This part is the frame of a hot-swap carrier for a 2.5-inch drive. Datum: x from the centreline, y back from the front, z up from the underside.

- Drive base at z 1.5, centre x -1.45, left side at x -36.5. Bottom M3 holes 61.72 across; front pair at y 76, 114.5 or 127, rear pair 76.6 behind. Side holes 3 above the base.
- Nothing below z 0: a neighbour's contacts slide there.
- Side rails lie at x ±37.8 and are pushed 3 forward to lock; a 2.6 peg enters at y 94, z 4. Right-hand blocks, 8 x 6, reach the drive round its side screws.
- Handle post at (-32.7, 12.5): 350 N forward, shared with a cover. The cam sweeps 13 round it, from z 5.25 up.
- The cover has screws at (±29.5, 24.5), hooks at x ±23.2, y 15, and a tenon on the left at y 32 to 37, down to z 11.3.
- At the front a light pipe passes over the left wall, from z 2.8 up, and the cover stands on the right wall at z 2.4. The handle's spring presses outward on the left wall at y 18.5, z 1.1.
- Air passes through the floor. Conductive.
- 200,000 a year.

The drive's base at 1.5 mm sets the section: 0.6 mm galvanised steel plus seats embossed 0.9 mm. Countersunk heads sink into the seats and stay flush, so nothing stands out below to catch the neighbour's contacts. Twelve seats serve the three drive positions, and two more take the cover's screws.

One progressive die makes it all. Seven tabs lanced from each wall hold the rails without screws, and a 2.8 mm hole takes each peg. On the left, collars 0.7 mm high meet the drive's side; on the right, windows let the blocks through and leave room for the 3 mm slide.

At the front the walls drop to 2.4 mm: the left one passes 0.4 mm under the light pipe, and the right one carries the cover. Under the cam the left wall is 4.8 mm high, 0.45 mm clear of it, and takes the spring's leg. Behind the cam it rises quickly to a mortise 5.2 mm long, which takes the tenon and with it part of the post's load. Two bridges 2.2 mm high catch the hooks. The post's 4 mm hole is countersunk below, so that its foot can be staked flush. Seventy-six vents open the floor behind y = 78.

The part in CadQuery (millimetres):

```python
"""Tray."""

from math import sqrt
import cadquery as cq

WIDTH = 85
LENGTH = 218
PLAY = 0.2  # between pieces that turn, slide or snap together
TRAY_IN, POCKET, COLLAR_H = 37.2, 70.1, 0.7  # the drive lies between the right rail's blocks and collars in the left wall
DRIVE_X = POCKET / 2 + COLLAR_H - TRAY_IN
SCREW_ACROSS = 61.72
SCREW_ALONG = 76.6
SCREW_UP = 3
SCREW_HOLE = 3.3
SCREW_Y = [y + step for y in (76, 114.5, 127) for step in (0, SCREW_ALONG)]
SHEET, BEND_R = 0.6, 0.5
TRAY_OUT, FLOOR_X = TRAY_IN + SHEET, TRAY_IN - BEND_R
SIDE_TOP, SIDE_LEAD, CORNER_R = 15.3, 2, 0.6
SIDE_START, SIDE_LOW = 8.4, 2.4
SIDE_RAMP = [(SIDE_START, SIDE_LOW), (13, SIDE_LOW), (24.5, 5), (39.5, SIDE_TOP)]  # the walls run under the cam and carry the housing
TENON_Y, TENON_Z, UNDER_CAM, UNDER_ROOF, MORTISE_R = (32, 37), 11.3, 4.8, 14.7, 0.3
MORTISE_Y, MORTISE_Z = (TENON_Y[0] - PLAY / 2, TENON_Y[1] + PLAY / 2), TENON_Z - MORTISE_R - PLAY
MORTISE = [(25.5, UNDER_CAM), (27, UNDER_ROOF), (MORTISE_Y[0], UNDER_ROOF), *[(y, MORTISE_Z) for y in MORTISE_Y], (MORTISE_Y[1], UNDER_ROOF)]
LEFT_RAMP = [*SIDE_RAMP[:2], (15, UNDER_CAM), *MORTISE, (38.5, UNDER_ROOF), SIDE_RAMP[-1]]
APRON = [(-19, SIDE_START), (-25, 2.5), (-FLOOR_X, 2.5), (-FLOOR_X, SIDE_START)]  # the floor under the nose
SEAT_D, SEAT_H, SEAT_HOLE = 5.7, 0.9, 4.5  # a countersunk M3 head sinks into the hole until it is flush with the floor
SEATS = [(DRIVE_X + side * SCREW_ACROSS / 2, y) for side in (-1, 1) for y in SCREW_Y]
SIDE_SCREW_Z = SHEET + SEAT_H + SCREW_UP
VENT, VENT_R = (4, 7.5), 1.5
VENT_MID, VENT_X, VENT_Y, VENT_PITCH, VENT_ROWS, WIDE_ROWS = -2, 5, 82.3, (6.5, 11.7), 11, (1, 2, 5, 7, 8)
VENTS = [(VENT_MID + side * (VENT_X + column * VENT_PITCH[0]), VENT_Y + row * VENT_PITCH[1])
         for row in range(VENT_ROWS) for column in range(4 if row in WIDE_ROWS else 3) for side in (-1, 1)]
BEADS, BEAD_W, BEAD_R, BEAD_H = [((3, 212), 46), ((-24, 206.5), 6)], 2.5, 1, 0.6
REAR_HOLES, REAR_HOLE_D = [(-31, 213.5), (-24.5, 213.5), (31, 213.5)], 2.5
FIXING_X = 29.5
FIXING_Y = 24.5
FIXINGS = [(-FIXING_X, FIXING_Y), (FIXING_X, FIXING_Y)]
CATCH, CATCH_H = (12.2, 2.6), 2.2  # bridges for the housing's hooks
LANCE_L, LANCE_H = 5.5, 1.7  # tabs of the walls, under which the rails slide
LANCE_REACH = LANCE_L - (sqrt(2) - 1) * LANCE_H
LANCES = [*[(y, SIDE_SCREW_Z, 4) for y in (44, 104, 176)], *[(y, 11.4, 2.6) for y in (58, 121, 166, 211)]]  # root, height, width
AXLE_HOLE = 4
AXLE_SINK = 0.3
LEDGE = LANCE_H - SHEET
SLIDE = 3
BLOCK = (8, 6)
BLOCK_WINDOW_X, BLOCK_WINDOW_TOP = 35.5, SIDE_SCREW_Z + BLOCK[1] / 2 + 0.3
BLOCK_WINDOWS = [(first - BLOCK[0] / 2 - 0.3, last + BLOCK[0] / 2 + 0.3 + SLIDE)
                 for first, last in ([SCREW_Y[i] for i in pair] for pair in ((0, 0), (2, 4), (1, 1), (3, 5)))]
SNAP_Y = 94
SNAP_Z = 4
SNAP_D = 2.6
PIVOT = (-32.7, 12.5)
WINDOW, WINDOW_X, WINDOW_Y = (6.6, 3.1), 23.2, 13.45
HOOK_Y = WINDOW_Y + WINDOW[1] / 2
CATCH_Y = HOOK_Y - PLAY - CATCH[1] / 2
FOOT_Z = 2 * SHEET + SEAT_H


def emboss(size, radius, height):
    """A raised flat with walls at 45 degrees, standing on z = 0."""
    if radius < min(size) / 2:
        outline = cq.Sketch().rect(size[0] + 2 * height, size[1] + 2 * height).vertices().fillet(radius + height)
        form = cq.Workplane("XY").placeSketch(outline)
    else:
        form = cq.Workplane("XY").circle(radius + height)
    return form.extrude(height, taper=45)


def seat():
    return emboss((SEAT_D, SEAT_D), SEAT_D / 2, SEAT_H)


def bridge(size, height):
    """A raised strip along x with ramps at 45 degrees, standing on z = 0."""
    foot, top = size[0] / 2, size[0] / 2 - height
    return (
        cq.Workplane("XZ")
        .polyline([(-foot, 0), (foot, 0), (top, height), (-top, height)])
        .close()
        .extrude(size[1] / 2, both=True)
    )


def lance(width):
    """A tab that steps out of a sheet at 45 degrees and runs on along x; the sheet lies under z = 0."""
    knee = SHEET * (sqrt(2) - 1) / 2
    return (
        cq.Workplane("XZ")
        .polyline([(-knee, -SHEET), (knee, -SHEET), (LANCE_H + knee, LEDGE), (LANCE_REACH, LEDGE), (LANCE_REACH, LANCE_H),
                   (LANCE_H - knee, LANCE_H), (-knee, 0)])
        .close()
        .extrude(width / 2, both=True)
    )


def side_wall(side, ramp, corners):
    """The outline of one wall, as a block from the middle outwards."""
    wall = (
        cq.Workplane("YZ")
        .polyline([(SIDE_START, 0), (LENGTH, 0), (LENGTH, SIDE_TOP), *ramp[::-1]])
        .close()
        .extrude(side * WIDTH)
    )
    for (y, z), radius in [((LENGTH, SIDE_TOP), SIDE_LEAD), *[(corner, MORTISE_R) for corner in corners]]:
        wall = wall.edges(cq.selectors.NearestToPointSelector((side * WIDTH / 2, y, z))).fillet(radius)
    return wall


def trough(half_width, floor, radius):
    """A block with rounded lower edges, from the floor up to the top of the walls."""
    return (
        cq.Workplane("XY", origin=(0, SIDE_START, floor))
        .box(2 * half_width, LENGTH - SIDE_START, SIDE_TOP - floor, centered=(True, False, False))
        .edges("|Y and <Z")
        .fillet(radius)
    )


forms = [(seat(), SEATS + FIXINGS),
         (bridge(CATCH, CATCH_H), [(-WINDOW_X, CATCH_Y), (WINDOW_X, CATCH_Y)]),
         *[(emboss((length, BEAD_W), BEAD_R, BEAD_H), [at]) for at, length in BEADS]]

# Channel; each wall tapers at the front and has a lead-in at the rear
tray = trough(TRAY_OUT, 0, BEND_R + SHEET).cut(trough(TRAY_IN, SHEET, BEND_R))
tray = tray.intersect(side_wall(-1, LEFT_RAMP, MORTISE).union(side_wall(1, SIDE_RAMP, [])))
apron = cq.Workplane("XY").polyline(APRON[::-1]).close().extrude(SHEET).edges("|Z and <Y").fillet(CORNER_R)
tray = tray.union(apron)

# Each form is raised on one face and sunk into the other
for form, places in forms:
    placed = cq.Workplane("XY").pushPoints(places).eachpoint(lambda loc: form.val().moved(loc), True)
    tray = tray.union(placed.translate((0, 0, SHEET))).cut(placed)

# Vents and holes
tray = tray.cut(cq.Workplane("XY").pushPoints(VENTS).rect(*VENT).extrude(FOOT_Z).edges("|Z").fillet(VENT_R))
for places, d in ((SEATS + FIXINGS, SEAT_HOLE), (REAR_HOLES, REAR_HOLE_D), ([PIVOT], AXLE_HOLE)):
    tray = tray.cut(cq.Workplane("XY").pushPoints(places).circle(d / 2).extrude(FOOT_Z))
tray = tray.cut(cq.Workplane(obj=cq.Solid.makeCone(AXLE_HOLE / 2 + AXLE_SINK, AXLE_HOLE / 2, AXLE_SINK, cq.Vector(*PIVOT))))

# Collars for the side screws on the left, windows for the rail's blocks on the right
screws = cq.Workplane("YZ", origin=(-TRAY_OUT, 0, 0)).pushPoints([(y, SIDE_SCREW_Z) for y in SCREW_Y])
collars = screws.circle((SCREW_HOLE + SHEET) / 2).extrude(SHEET + COLLAR_H)
tray = tray.union(collars)
screws = cq.Workplane("YZ", origin=(-TRAY_OUT, 0, 0)).pushPoints([(y, SIDE_SCREW_Z) for y in SCREW_Y])
tray = tray.cut(screws.circle(SCREW_HOLE / 2).extrude(SHEET + COLLAR_H))
for start, end in BLOCK_WINDOWS:
    tray = tray.cut(
        cq.Workplane("YZ", origin=(BLOCK_WINDOW_X, 0, 0))
        .center((start + end) / 2, 0)
        .rect(end - start, 2 * BLOCK_WINDOW_TOP)
        .extrude(TRAY_OUT - BLOCK_WINDOW_X)
        .edges("|X")
        .fillet(CORNER_R)
    )

# Both walls: a hole for the rail's peg and two rows of lances
openings = cq.Workplane("YZ").moveTo(SNAP_Y, SNAP_Z).circle((SNAP_D + PLAY) / 2)
for y, z, width in LANCES:
    openings = openings.moveTo(y + LANCE_L / 2, z).rect(LANCE_L, width)
tray = tray.cut(openings.extrude(TRAY_OUT, both=True))
for side in (-1, 1):
    for y, z, width in LANCES:
        root = cq.Plane(origin=(side * TRAY_OUT, y, z), xDir=(0, 1, 0), normal=(side, 0, 0))
        tray = tray.union(cq.Workplane(obj=lance(width).val().moved(root.location)))

result = tray
```
